- Stops a pivot pin from creeping out of its seat in a robot's frame. The pin may turn.
- Datum: the pin's axis, at the outer face of the steel pad it passes through.
- Pin: 25 mm diameter, standing 9 mm out of the pad. A groove 4.2 mm wide with a floor of 19 mm diameter begins 0.1 mm below the pad's face.
- The pin's end has an M8 thread for a puller, which must stay reachable.
- Pad: 80 mm long, 46 mm high, 8 mm thick, centred on the pin; it may be drilled or tapped.
- Load: 0.5 kN along the pin, from friction in its bushes.
- Removed whenever the wheel arm is serviced, with hand tools.
- 200 a year, used indoors.

A flat plate that slides into the groove from the side holds the pin both ways and leaves its end free for the puller. The 4.2 mm groove sets the thickness: 4 mm S235, laser-cut and zinc-plated.

The straight inner edge stands 9.7 mm from the axis, 0.2 mm off the groove's floor. It reaches 2.8 mm behind the pin's shoulder without pinching the pin.

Two M6 screws, 26 mm apart on a line 26 mm from the axis, hold it to threads in the pad. Their 10 mm heads clear the pin. At the line of the holes, 0.5 kN on a 15 mm lever gives 7500 / (32.8 x 4² / 6) = 86 MPa.

The plate is 46 mm high, like the pad, and ends 3 mm inside it.

The model, in FreeCAD:

```python
"""Pin keeper."""

import FreeCAD as App
import Part
from FreeCAD import Vector

CLEAR = {3: 3.4, 4: 4.5, 5: 5.5, 6: 6.6, 8: 9}  # ISO 273 medium
KEEPER_T = 4
KEEPER_SCREWS = ((26, -13), (26, 13))

PIN_GROOVE_D = 19

u0 = PIN_GROOVE_D / 2 + 0.2
part = Part.makeBox(37 - u0, 46, KEEPER_T, Vector(u0, -23, 0))
corners = [e for e in part.Edges if e.BoundBox.ZLength > KEEPER_T / 2]
part = part.makeFillet(3, corners)

for x, y in KEEPER_SCREWS:
    part = part.cut(Part.makeCylinder(CLEAR[6] / 2, KEEPER_T + 2, Vector(x, y, -1)))

result = part
Part.show(result)
```
